The iron core of a small two-pole capacitor motor whose rotor runs round the outside. It carries the windings and stands still.

- Inside: pressed on a knurled tube seat of 26.04 mm.
- Outside: a rotor with a bore of 68.6 mm and 16 mm of active length; the air gap is 0.3 mm.
- Two phases, a quarter turn apart. The main one needs 4,800 conductors of 0.19 mm wire in all, the auxiliary one 4,240 of 0.212 mm.
- Insulation 0.9 to 1.1 mm thick lines every slot. A flyer winder lays the wire in from outside, and copper should fill less than half of the room left.
- Flux per pole: 0.43 mWb at 50 Hz; it must also run on 60 Hz.
- The motor must run up without hanging at low speed.
- Torque: 0.12 N m.
- Yearly need: 200,000.

Alternating flux calls for thin sheet, so the stack is 32 laminations of 0.5 mm M400-50A, stamped and interlocked in one die. The outside is 68 mm for the 0.3 mm gap, and the bore is 26 mm for the press fit.

Sixteen slots give four per pole and phase, which keeps the field smooth enough for the run-up. Each then holds 600 or 530 wires, 17 to 19 mm² of copper in about 43 mm² of lined room under the wedge.

Half the pole's flux passes the yoke. With 8 mm behind the slots, that is 0.215 mWb/(8 × 16 × 0.97 mm²) = 1.7 T. The teeth have parallel sides 3 mm apart, which gives about 1.8 T along their whole length. Both values are near saturation, the price of the copper room. The openings are 3.6 mm wide, so that a gap for the wire remains after lining.

CAD program (CadQuery, mm):

```python
"""Stator stack."""

import cadquery as cq

TUBE_R = 13
STACK_Z = 25
STACK_H = 16
STATOR_R = 34
SLOTS, SLOT_R, TOOTH_W, OPENING_W = 16, (21, 32), 3, 3.6  # four slots a pole and phase keep the field's harmonics from braking the run-up

base = cq.Workplane("XY", origin=(0, 0, STACK_Z))

# The stator's slots between parallel teeth
teeth = (
    base.polarArray(STATOR_R, 0, 360, SLOTS)
    .rect(STATOR_R, TOOTH_W)
    .extrude(STACK_H)
)
slots = (
    base.circle(SLOT_R[1])
    .circle(SLOT_R[0])
    .extrude(STACK_H)
    .cut(teeth)
    .edges("|Z")
    .fillet(2)
)

slot_openings = (
    base.polarArray(SLOT_R[1], 180 / SLOTS, 360, SLOTS)
    .rect(3 * (STATOR_R - SLOT_R[1]), OPENING_W)
    .extrude(STACK_H)
)

stack = (
    base.circle(STATOR_R)
    .circle(TUBE_R)
    .extrude(STACK_H)
    .cut(slots)
    .cut(slot_openings)
)

result = stack
```
